A small gearmotor drives a sliding door through a pinion and a curved rack. This part fixes the motor to the roof over the door, and lets the fitter set the gears' play.

- Datum: the pinion's axis, with x pointing away from the door's centre of rotation.
- The roof plate below has a 38 mm hole on the axis and M4 threads at y = ±28.
- The motor stands on top, shaft down. It has a 20 mm pilot 2 mm high, and four M3 threads 7 mm deep on a 28 mm circle, at 45 degrees to x.
- The pinion, 33 mm over its teeth, passes down through the roof's hole.
- The motor must shift 1.5 mm either way along x, and then stay put.
- Torque up to 0.8 N·m; 55 N at the teeth; the motor weighs 0.42 kg.
- One in each of 2,000 robots a year.

The adjustment decides the shape. Two slots along x, 4.5 mm wide with 3 mm between end centres, give the motor its 1.5 mm each way, and the M4 screws then clamp the plate to the roof.

The plate is 44 × 72 mm. Across the 38 mm hole it overlaps by 3 mm a side, so at full shift 1.5 mm still bears. Lengthwise it runs 8 mm past the slots' centres.

It is 3 mm thick, so the motor's 2 mm pilot is housed completely in its 20.3 mm hole and centres the motor. M3 × 8 screws from below then reach 5 mm into the motor's 7 mm threads. Their heads move within the roof's hole.

The forces are small, so aluminium 5052 is ample. It is laser-cut flat and tumbled to take off the burrs; hidden and dry, it needs no coating.

CAD program (CadQuery, mm):

```python
"""Motor plate. Its x runs outward from the door's centre of rotation."""

import cadquery as cq

MOTOR_PCD = 28
MOTOR_PILOT = 20
MOTOR_PLATE_T, MOTOR_PLATE_HOLES, MESH_ADJUST, MOTOR_WAY_D = 3, 56, 1.5, 38  # slots in the motor's plate set the backlash
CLEAR = {3: 3.4, 4: 4.5, 5: 5.5, 6: 6.6, 8: 8.4, 12: 13}  # ISO 273 medium; fine from M8

plate = (
    cq.Workplane("XY")
    .box(MOTOR_WAY_D + 6, MOTOR_PLATE_HOLES + 16, MOTOR_PLATE_T, centered=(True, True, False))
    .edges("|Z")
    .fillet(6)
    .faces(">Z")
    .workplane(origin=(0, 0, 0))
    .hole(MOTOR_PILOT + 0.3)
    .polarArray(MOTOR_PCD / 2, 45, 360, 4)
    .hole(CLEAR[3])
    .rarray(1, MOTOR_PLATE_HOLES, 1, 2)
    .slot2D(2 * MESH_ADJUST + CLEAR[4], CLEAR[4])
    .cutThruAll()
)

result = plate
```
